- Datum: pivot axis at the lever's underside, lever shut; x right, y into the chassis, z up (mm).
- Job: draw a panel into its bay and push it out, against a fixed web.
- Web, panel seated: y = 0.4 forward to -4.1 or -4.4, starting 13.5 to 15.1 right of the pivot. Recesses before and behind it reach x = 23.5. With the lever open, its rear bearing point must pass inside x = 13.5.
- Pivot shoulder 9.5. Slot under the panel's face (front at y = -11): 1.9 high.
- Open at 48 degrees, it meets a stop edge at x = -29, y = 28.
- Captive screw: axis x = -93.7, z = 10.6, along y; spigot 5.4, flared in from a seat at y = -14.75.
- Plastic grip, 16 high about that axis: pad y = -20.2 to -24.2, ending at x = -154.2. It needs a stiff core, held against pulling off.
- 40 N at the pad's end; indoors; 50,000 a year.

The 1.9 slot sets the thickness: 1.5 leaves 0.4 to slide. The load then calls for S355, stamped in a progressive die, tumbled and zinc plated.

- **Fork.** The gap is 5.0 for a web of up to 4.8. The rear tooth reaches x = 21 for a sure hold, yet at 48 degrees its rounded tip lies 0.6 inside the panel's side. The front tooth's flank is crowned, so it rolls on the web as it pushes.
- **Heel.** Its flank is angled to meet the stop squarely at 48 degrees.
- **Leg.** The arm turns up in front of the face, with a 2.25 bend radius and a 5.6 hole for the screw.
- **Tongue.** The leg runs on, cranked forward, into the middle of the pad. Two 4 mm holes let the plastic key in.

Two places are weak. A twist of 40 × 60 N·mm on 16.7 × 1.5 gives the leg's bend about 350 MPa equivalent; 40 × 48 on 12.5 × 1.5 gives the crank 410 without the plastic's help. Yield is 355, so both need testing.

CAD program (FreeCAD, mm):

```python
"""Lever, built about its pivot, with z = 0 at its underside.

PIVOT_X, PIVOT_Y, SCREW_X, SCREW_Z, LEG_Y, TONGUE_Y and LEVER_Z are measured on the panel instead:
x from the middle of its face, y from the face's front, z from the panel's underside.
TONGUE_X, TONGUE_END and KEY_XS are measured along x from the screw's axis.
"""

from math import radians, sin, tan
import FreeCAD as App
import Part
from FreeCAD import Vector

T = 1.0  # the panel's sheet, under the lever
GLIDE_H = 0.9
PIVOT_X, PIVOT_Y, PIVOT_HOLE, SWING = 88, 11, 9.7, 48
CORNER = 2
LEVER_Z, LEVER_T, LEVER_R, LEVER_EASE = T + GLIDE_H, 1.5, 2.25, 0.75
ARM_END = 8.7
HEEL_ROOT, HEEL_X = (-30, 12), 7  # the arm widens into a heel, whose flank meets the stop squarely
FRONT_TOOTH, REAR_TOOTH, GULLET = (18.8, -9.3, -4.5), (21, 0.5, 5.5), 12  # reach, front flank, rear flank
TOOTH_HEEL, TOOTH_NOSE = 16, -7  # the front tooth tapers to its nose
CREST_X, CREST_R = 14.8, 2.5  # its crowned flank rolls on the bay's keeper and pushes along the bay
SCREW_X, SCREW_Z, LEG_Y = -5.7, 12.5, -3.75  # the thumbscrew's axis, and the leg's front face
LEG_LEFT, LEG_RIGHT, LEG_UP, LEG_DOWN = -9, 7.7, 6.5, 6  # about that axis
TONGUE_X, TONGUE_Y, TONGUE_END = -12.5, -11, -50  # the leg runs on through the grip's crank and pad
KEY_D, KEY_XS = 4, (-33, -44)  # holes that key the grip
CRANK_ANGLE = 60
SPIGOT_HOLE = 5.6


def rounded(*corners):
    """Outline through corners (x, y) or (x, y, radius)."""
    points = [Vector(c[0], c[1], 0) for c in corners]
    edges, ends = [], []
    for i, corner in enumerate(corners):
        point = points[i]
        if len(corner) == 2:
            ends.append((point, point))
            continue
        radius = corner[2]
        back = (points[i - 1] - point).normalize()
        ahead = (points[(i + 1) % len(points)] - point).normalize()
        half = back.getAngle(ahead) / 2
        start = point + back * (radius / tan(half))
        end = point + ahead * (radius / tan(half))
        middle = point + (back + ahead).normalize() * (radius / sin(half) - radius)
        edges.append(Part.Arc(start, middle, end).toShape())
        ends.append((start, end))
    for i in range(len(ends)):
        edges.append(Part.LineSegment(ends[i - 1][1], ends[i][0]).toShape())
    return Part.Face(Part.Wire(Part.sortEdges(edges)[0]))


def lever_outline():
    """The flat arm with its fork and heel, about the pivot."""
    (front_tip, front_a, front_b), (rear_tip, rear_a, rear_b) = FRONT_TOOTH, REAR_TOOTH
    left, heel = SCREW_X - PIVOT_X + LEG_LEFT, HEEL_ROOT[1] + (HEEL_X - HEEL_ROOT[0]) / tan(radians(SWING))
    return [(left, -PIVOT_Y), (ARM_END, -PIVOT_Y, LEVER_EASE), (ARM_END, front_a, LEVER_EASE),
            (TOOTH_HEEL, front_a, 2), (front_tip, TOOTH_NOSE, 1), (CREST_X, front_b, CREST_R), (GULLET, front_b, 2),
            (GULLET, rear_a, 2), (rear_tip, rear_a, 2), (rear_tip, rear_b, 2.5),
            (HEEL_X, rear_b, 3), (HEEL_X, heel, 1.5), (*HEEL_ROOT, 10), (left, rear_b, 5)]


def edge_at(shape, *point):
    """The edge of shape whose middle is nearest to point."""
    return min(shape.Edges, key=lambda edge: edge.CenterOfMass.distanceToPoint(Vector(*point)))


mid, x, y, z = LEVER_T / 2, SCREW_X - PIVOT_X, LEG_Y - PIVOT_Y, SCREW_Z - LEVER_Z
run = (LEG_Y + mid - TONGUE_Y) / tan(radians(CRANK_ANGLE))
miter = mid * tan(radians(CRANK_ANGLE / 2))
outer_r = LEVER_R + LEVER_T

arm = rounded(*lever_outline()).extrude(Vector(0, 0, LEVER_T))
arm = arm.cut(Part.makeCylinder(PIVOT_HOLE / 2, LEVER_T))

# the leg inside the grip's foot
leg_section = rounded(
    (LEVER_T - PIVOT_Y, 0), (y, 0, outer_r), (y, z + LEG_UP),
    (y + LEVER_T, z + LEG_UP), (y + LEVER_T, LEVER_T, LEVER_R), (LEVER_T - PIVOT_Y, LEVER_T),
)
leg = leg_section.extrude(Vector(0, 0, LEG_RIGHT - LEG_LEFT))
leg.Placement = App.Placement(
    Vector(x + LEG_LEFT, 0, 0),
    App.Rotation(Vector(0, 1, 0), Vector(0, 0, 1), Vector(1, 0, 0)),
)

# tongue
tongue_section = rounded(
    (LEG_LEFT, LEG_Y), (TONGUE_X + miter, LEG_Y, LEVER_R),
    (TONGUE_X - run + miter, TONGUE_Y - mid, outer_r), (TONGUE_END, TONGUE_Y - mid),
    (TONGUE_END, TONGUE_Y + mid), (TONGUE_X - run - miter, TONGUE_Y + mid, LEVER_R),
    (TONGUE_X - miter, LEG_Y + LEVER_T, outer_r), (LEG_LEFT, LEG_Y + LEVER_T),
)
tongue = tongue_section.extrude(Vector(0, 0, LEG_DOWN + LEG_UP))
tongue.translate(Vector(x, -PIVOT_Y, z - LEG_DOWN))

lever = arm.multiFuse([leg, tongue]).removeSplitter()
lever = lever.makeFillet(CORNER, [
    edge_at(lever, x + TONGUE_END, TONGUE_Y - PIVOT_Y, z - LEG_DOWN),
    edge_at(lever, x + TONGUE_END, TONGUE_Y - PIVOT_Y, z + LEG_UP),
    edge_at(lever, x + LEG_RIGHT, y + mid, z + LEG_UP),
])
lever = lever.makeFillet(LEVER_EASE, [edge_at(lever, x + LEG_LEFT, y + mid, z - LEG_DOWN)])

holes = [Part.makeCylinder(SPIGOT_HOLE / 2, 2 * LEVER_T, Vector(x, y + mid - LEVER_T, z), Vector(0, 1, 0))]
for key in KEY_XS:
    start = Vector(x + key, TONGUE_Y - PIVOT_Y - LEVER_T, z)
    holes.append(Part.makeCylinder(KEY_D / 2, 2 * LEVER_T, start, Vector(0, 1, 0)))
for hole in holes:
    lever = lever.cut(hole)

result = lever
Part.show(result)
```
